A patrol robot shows a soft white strip of light on each side. This is the window of that light, and it also carries the lamp board.

- Datum: the middle of a slot 131.5 × 10 mm in the body panel's outer face. The panel is 3 mm thick, curves along the slot at 3,000 mm radius and leans 4.5°, its top inward. The slot is cut 4.3° off square to the panel, along its length.
- The light should look level with the panel, and no fixing may show.
- The lamp board measures 84 × 12 × 1.6 mm. Its two 2.2 mm holes are 76 mm apart on its centre line. It must come off for replacement while the window stays in place.
- Single LEDs should not show as bright dots.
- It seals the slot against splashes, and takes knocks from bags and shoes, at 0 to 40 °C in full sun.
- 200 a year.

Knocks and light together point to polycarbonate, in a translucent grade that spreads the LEDs' light and is UV-stabilised against the sun. Moulding gives a clean optical face and an even 2 mm wall round the light. The shape leaves a plain two-part tool without slides.

A nose about 130 × 9 mm stands through the slot, with 0.5 to 1.2 mm of play round it. Its front has the panel's 3,000 mm radius but stands upright where the panel leans, so it ends 0.2 mm proud at its lower edge and 0.9 mm at its upper one. Its sides taper for release.

Behind the panel a flange of 140 × 18 mm follows the inner face and is bonded to it. That seals the slot and hides the joint.

Two posts, 134 mm apart, hold the board. They stand on the back of the flange, 1.6 mm clear of the room in the nose, so they keep out of the light and off the front wall. Their 1.7 mm holes take 2.2 mm tapping screws, so the board comes off from behind. It sits 11.3 to 12 mm behind the front wall, which gives the light room to spread.

The brief's 84 mm board doesn't fit these posts. Its holes, 76 mm apart, would put them inside the nose, where they would run on to the front wall, nearly 5 mm wide and as high as the room, leave sink marks in its face and show as two bars in the light. That board would also end 23 mm short of the nose at each end, which would leave the strip's ends dim. So this light needs a board of its own, which is asked of the board's designer: 142 × 12 × 1.6 mm, with LEDs along the whole nose and two 2.2 mm holes 134 mm apart on its centre line. The tool must not be cut before that board is agreed. The 84 mm board also serves the tail lamp, and stays as it is there.

CAD program (build123d, mm):

```python
"""Light lens.

The origin is the middle of the lamp board's front face, 13.4 behind the brief's datum; x points out of the panel, y along the slot, z up.
The deck, dome, brow and tail shapes serve another lamp's lens, which shares lens_form; they do not shape this one.
"""

import math
from functools import cache
from build123d import *

X, Y, Z = Vector(1, 0, 0), Vector(0, 1, 0), Vector(0, 0, 1)
SIDES = (-1, 1)  # left, right
ADD, CUT, KEEP = Mode.ADD, Mode.SUBTRACT, Mode.INTERSECT
wheelbase = 450
wall = 3
mid_y = wheelbase / 2
flank_r, flank = 3000, [(256, 80), (274, 252, 60), (265, 365, 500), (240, 500)]
nose_r = 700
tail_r = 1000
dome_r, dome_cross_r, dome_y, dome_z = 1600, 1200, 126, 546
deck_r, deck_mid, deck_side = 2800, 160, [(260, 340), (225, 560)]
deck_front, deck_rear = [(652, 420), (530, 560)], [(167, 330), (138, 465, 12), (156, 491, 20), (153, 620)]  # under its brow the deck runs on behind the tail panel
brow_r, brow_droop = 1050, 40  # the brow sweeps forward and down to the corners
deck_corner_r = (26, 16)
deck_edge_r = 12
light_size = (130, 9)
light_z = 272
bond = 0.08
tail_lamp_size, tail_lamp_y, tail_lamp_z = (88, 13), -144, 501
lens_wall = 2
lamp_board_holes = 134  # this light's own board, 142 long: its posts stand on the flange, clear of the room in the nose


def facing(at, way, x=None):
    """The plane through a point whose normal is way."""
    way = Vector(way)
    return Plane(at, x_dir=x or (Y if abs(way.normalized().X) > 0.9 else X - way.normalized() * way.normalized().X), z_dir=way)


def across(x):
    return Plane.YZ.offset(x)  # sketch in (y, z), normal +x


def athwart(y):
    return Plane.XZ.offset(-y)  # sketch in (x, z), normal -y


def level(z):
    return Plane.XY.offset(z)


def outline(points, grow=0):
    """A face through points (u, v) or (u, v, corner radius), grown all round."""
    corners = [Vector(p[0], p[1]) for p in points]
    turn = math.copysign(1, sum(a.cross(b).Z for a, b in zip(corners, corners[1:] + corners[:1])))
    runs = []
    for a, b, c, p in zip(corners[-1:] + corners, corners, corners[1:] + corners[:1], points):
        u, v = (b - a).normalized(), (c - b).normalized()
        b = b + (u + v).cross(Z) * (turn * grow / (1 + u.dot(v)))
        if len(p) > 2 and p[2]:
            r = p[2] + grow * turn * math.copysign(1, u.cross(v).Z)
            half = math.acos(u.dot(v)) / 2
            runs.append((b - u * r * math.tan(half), b + (v - u).normalized() * r * (1 / math.cos(half) - 1), b + v * r * math.tan(half)))
        else:
            runs.append((b,))
    edges = []
    for run, following in zip(runs, runs[1:] + runs[:1]):
        if len(run) == 3:
            edges.append(Edge.make_three_point_arc(*run))
        if (following[0] - run[-1]).length > 1e-6:
            edges.append(Edge.make_line(run[-1], following[0]))
    return Face(Wire(edges))


def rectangle(u0, u1, v0, v1, r=0):
    return [(u0, v0, r), (u1, v0, r), (u1, v1, r), (u0, v1, r)]


def prism(plane, points, depth, mode=ADD, grow=0):
    extrude(plane * outline(points, grow), amount=depth, dir=plane.z_dir, mode=mode)


def tapered(plane, points, depth, grow, widen, mode=ADD):
    """A prism that is wider by widen at its far end."""
    loft([plane * outline(points, grow), plane.offset(depth) * outline(points, grow + widen)], ruled=True, mode=mode)


def block(x0, x1, y0, y1, z0, z1, mode=ADD, r=0):
    prism(level(min(z0, z1)), rectangle(x0, x1, y0, y1, r), abs(z1 - z0), mode)


def rods(points, way, d, length, mode=ADD):
    """Cylinders that start at the points and run along way."""
    with Locations(*[facing(p, way).location for p in points]):
        Cylinder(d / 2, length, align=(Align.CENTER, Align.CENTER, Align.MIN), mode=mode)


def holes(points, way, d, depth):
    rods(points, way, d, depth, CUT)


def left(part):
    with BuildPart() as p:
        add(mirror(part, Plane.YZ, mode=Mode.PRIVATE))
    return p.part


@cache
def swept(profile, radius, way, inset, middle=0):
    """All that lies behind a face of the skin: its profile swept about a far upright axis."""
    way, reach = Vector(way), max(p[0] for p in profile)
    centre = way * (reach - radius) + Y * middle
    half = math.degrees(math.asin((520 if way.X else 330) / radius))
    back = reach - (330 if way.X else 560)
    section = outline([*profile, (back, profile[-1][1]), (back, profile[0][1])], -inset)
    upright = Axis(centre, Z)
    with BuildPart() as p:
        revolve((Plane(Y * middle, x_dir=way, z_dir=way.cross(Z)) * section).rotate(upright, -half), upright, 2 * half)
    return p.part


def flank_body(inset):
    return swept(tuple(flank), flank_r, (1, 0, 0), inset, mid_y)


def shared(faces, others):
    theirs = [e for f in others for e in f.edges()]
    return [e for f in faces for e in f.edges() if any(e.is_same(t) for t in theirs)]


@cache
def dome(inset):
    """All that lies under the deck's crown: an arc across, swept on a larger one along."""
    r, half = dome_cross_r - inset, 290
    edge_z, along = dome_z - dome_cross_r + math.sqrt(r * r - half * half), Axis((0, dome_y, dome_z - dome_r), -X)
    with BuildPart(mode=Mode.PRIVATE) as p:
        with BuildSketch(athwart(dome_y), mode=Mode.PRIVATE) as section:
            with BuildLine():
                ThreePointArc((-half, edge_z), (0, dome_z - inset), (half, edge_z))
                Polyline((half, edge_z), (half, 300), (-half, 300), (-half, edge_z))
            make_face()
        revolve(section.sketch.rotate(along, -16), along, 40)
    return p.part


def deck_flank(inset):
    return swept(tuple(deck_side), deck_r, (1, 0, 0), inset, deck_mid)


@cache
def deck_back(inset):
    """All that lies ahead of the brow, its sloping underside and the recessed wall below."""
    (reach, z, _), sag = deck_rear[2], Y.rotate(Axis.X, -brow_droop)
    axis, half = Axis(Vector(0, -reach, z) + sag * brow_r, X.cross(sag)), math.degrees(math.asin(400 / brow_r))
    section = outline([*deck_rear, (-20, deck_rear[-1][1]), (-20, deck_rear[0][1])], -inset)
    with BuildPart(mode=Mode.PRIVATE) as p:
        revolve((Plane((0, 0, 0), x_dir=-Y, z_dir=-X) * section).rotate(axis, -half), axis, 2 * half)
    return p.part


@cache
def deck_body(inset):
    """The deck's dome, flanks, nose and brow, rounded into each other."""
    with BuildPart(mode=Mode.PRIVATE) as p:
        block(-264, 264, -200, 680, 366, 552)
        for s in SIDES:
            with BuildPart(mode=CUT):
                block(s * 150, s * 270, -210, 685, 345, 555)
                add(deck_flank(inset) if s > 0 else left(deck_flank(inset)), mode=CUT)
        with BuildPart(mode=CUT):
            block(-270, 270, 470, 700, 425, 555)
            add(swept(tuple(deck_front), nose_r, (0, 1, 0), inset), mode=CUT)
        block(-270, 270, 300, 700, 340, 430, CUT)
        with BuildPart(mode=CUT):
            block(-270, 270, -210, -60, 360, 555)
            add(deck_back(inset), mode=CUT)
        for way, r in zip((1, -1), deck_corner_r):
            flanks = [f for f in p.faces() if abs(f.normal_at().X) > 0.9]
            fillet(shared(flanks, [f for f in p.faces() if f.geom_type != GeomType.PLANE and way * f.normal_at().Y > 0.7]), r - inset)
        add(dome(inset), mode=KEEP)
        fillet(max((f for f in p.faces() if f.normal_at().Z > 0.9), key=lambda f: f.area).edges(), deck_edge_r - inset)
    return p.part


def slot_outline(u, v, length, width, r=3.5):
    return rectangle(u - length / 2, u + length / 2, v - width / 2, v + width / 2, min(width / 2 - 0.5, r))


def light_frame():
    return Location((259, mid_y, light_z))


def tail_lamp_frame():
    return Plane((0, tail_lamp_y, tail_lamp_z), x_dir=-Y, z_dir=Z).location


def lens_form(which, inset):
    """A lens as a solid, along x from its board's face: a nose that stands through the panel, on a flange that is bonded behind it."""
    size, place, skin, front, radius = {"side": (light_size, light_frame(), flank_body, 14, flank_r),
                                        "tail": (tail_lamp_size, tail_lamp_frame(), deck_body, 13.6, tail_r)}[which]
    with BuildPart(mode=Mode.PRIVATE) as p:
        tapered(across(-2), slot_outline(0, 0, *size, 6), 22, 0.25 - inset, -0.5)
        rods([(front - radius, 0, -20)], Z, 2 * (radius - inset), 40, KEEP)
        with BuildPart():
            prism(across(-2), slot_outline(0, 0, size[0] + 10, size[1] + 9), 22, grow=1 if inset else 0)
            add(place.inverse() * skin(wall + bond + inset), mode=KEEP)
    return p.part


which = "side"
half = light_size[1] / 2 - 1

with BuildPart() as p:
    add(lens_form(which, 0))
    with BuildPart(mode=CUT):
        add(lens_form(which, lens_wall))
        for s in SIDES:
            tapered(across(0), rectangle(s * lamp_board_holes / 2 - 2.3, s * lamp_board_holes / 2 + 2.3, -half, half), 18, 0, 0.2, CUT)
    holes([(0, s * lamp_board_holes / 2, 0) for s in SIDES], X, 1.7, 7)

result = p.part
```
